In a model glider a servo under the wing moves the left tail surface through a hollow boom. All positions are from the boom's axis at its open rear end. The surface's lever has a 1.2 mm eye, countersunk at 90° to 1.6 mm from both sides of a 1.5 mm plate, 9 mm behind, 5.2 mm left and 1 mm up; the eye's axis rises 30° outward. The servo's screw clamp, with a 1.2 mm hole, is 536 mm ahead, 8.6 mm left and 16.7 mm up. Between them a fixed guide tube of 1.2 mm bore runs from 49 to 470 mm ahead, 1.5 mm left of the axis, and from 435 mm climbs toward the clamp. The link moves 6 mm each way and must bear the servo's stall in push: 17 N at mid travel, and 24 N at full travel, where its 8.6 mm arm slants by 44°. It is fitted from the tail after the boom is closed. We need 500 a year.

Push decides the diameter. At full travel 72 mm of wire is free between guide and clamp. Held in line by the guide and pinned at the clamp, 1 mm steel wire buckles at about 37 N, 1.5 times the stall force of 24 N there. At 0.8 mm it would buckle at 15 N and fail. I use spring-hard stainless wire, bent to shape.

A Z at the tail hooks into the eye with no extra fitting. It steps 5 mm across the lever on 1.5 mm bends and ends in a 4 mm tail. The eye's countersinks leave a land of 1.1 mm, where a bend needs a hole of 1.17 mm to pass; through the plate's full 1.5 mm it would need 1.34 mm and jam.

The front end has to pass through the guide from behind, so its other bends are gentle: 120 mm radius at the top of the climb and 200 mm elsewhere. Straightening the tightest strains the wire by 0.5 / 120 = 0.4%, which hard wire springs back from. The front runs 6 mm past the clamp, for adjustment.

The part in CadQuery (millimetres):

```python
"""Left tail rod.

x runs to the right, y forward and z up, from a point on the boom's axis 414 mm ahead of its open rear end."""

import math
import cadquery as cq

TIGHT = 0.02
FILM = 0.05  # iron-on polyester covering, and hinge tape
TAIL_Y, TAIL_Z, TAIL_RISE, TAIL_SWEEP = -418.5, 13, 30, 3.5
TAIL_HORN_AFT, TAIL_LEVER, TAIL_LUG = 5, 13, -1.2
TRAY_Z = 0
SLEEVE_D = 2
CARRIER = 1
TAIL_SERVO_Y, TAIL_ARM = {"right": 158, "left": 122}, 8.6
ROD_D = 1
ROD_BEND = 1.5
ROD_STEP = 2.5
ROD_END = 4
RAMP_Y, RAMP_BENDS, SPLAY_Y = 21, (120, 200), -378  # where the tail rods start to climb, radii at the top and the foot; where they part
ROD_BEHIND, ROD_AHEAD = 21, 6  # from the stopper to the ramp's top, and to the rod's end
STOPPER_ROD = 1.6
STOPPER_PLAY = 0.1
ARM_Z = 14.25
ARM_THICK = 1.5


def spot(place, x=0, y=0, z=0):
    return cq.Vector(*(place * cq.Location((x, y, z))).toTuple()[0])


TAIL = cq.Location((0, TAIL_Y, TAIL_Z)) * cq.Location((0, 0, 0), (0, 1, 0), -TAIL_RISE)
TAIL_HINGE = TAIL * cq.Location((0, 0, 0), (0, 0, 1), -TAIL_SWEEP)
TAIL_EYE = spot(TAIL_HINGE, TAIL_LUG, -TAIL_HORN_AFT, FILM - TAIL_LEVER)
TAIL_AXIS = spot(TAIL_HINGE, 1) - spot(TAIL_HINGE)
ROD_REAR = TAIL_EYE - TAIL_AXIS * ROD_STEP  # the first corner of the Z
STOPPER_Z = ARM_Z + ARM_THICK / 2 + STOPPER_PLAY
SLEEVE_X = (CARRIER + SLEEVE_D) / 2 + TIGHT
HAND = {"right": 1, "left": -1}


def tail_rod_path(side):
    """From the servo to the horn. Its bends are so gentle that the front end springs through the sleeve from the tail."""
    y, z = TAIL_SERVO_Y[side], TRAY_Z + STOPPER_Z + STOPPER_ROD
    outer = TAIL_EYE + TAIL_AXIS * ROD_STEP
    points = [
        (TAIL_ARM, y + ROD_AHEAD, z),
        (TAIL_ARM, y - ROD_BEHIND, z),
        (SLEEVE_X, RAMP_Y, 0),
        (SLEEVE_X, SPLAY_Y, 0),
        ROD_REAR.toTuple(),
        outer.toTuple(),
        (outer.x, outer.y - ROD_END, outer.z),
    ]
    return [cq.Vector(x * HAND[side], y, z) for x, y, z in points]


TAIL_ROD_BENDS = [*RAMP_BENDS, RAMP_BENDS[1], ROD_BEND, ROD_BEND]
points = tail_rod_path("left")

edges = []
last = points[0]
for a, b, c, radius in zip(points, points[1:], points[2:], TAIL_ROD_BENDS):
    come, go = (b - a).normalized(), (c - b).normalized()
    back = radius * math.tan(come.getAngle(go) / 2)
    start, end = b - come * back, b + go * back
    edges.append(cq.Edge.makeLine(last, start))
    edges.append(cq.Edge.makeTangentArc(start, come, end))
    last = end
edges.append(cq.Edge.makeLine(last, points[-1]))
path = cq.Wire.assembleEdges(edges)

result = (
    cq.Workplane(cq.Plane(origin=points[0], normal=points[1] - points[0]))
    .circle(ROD_D / 2)
    .sweep(path)
)
```
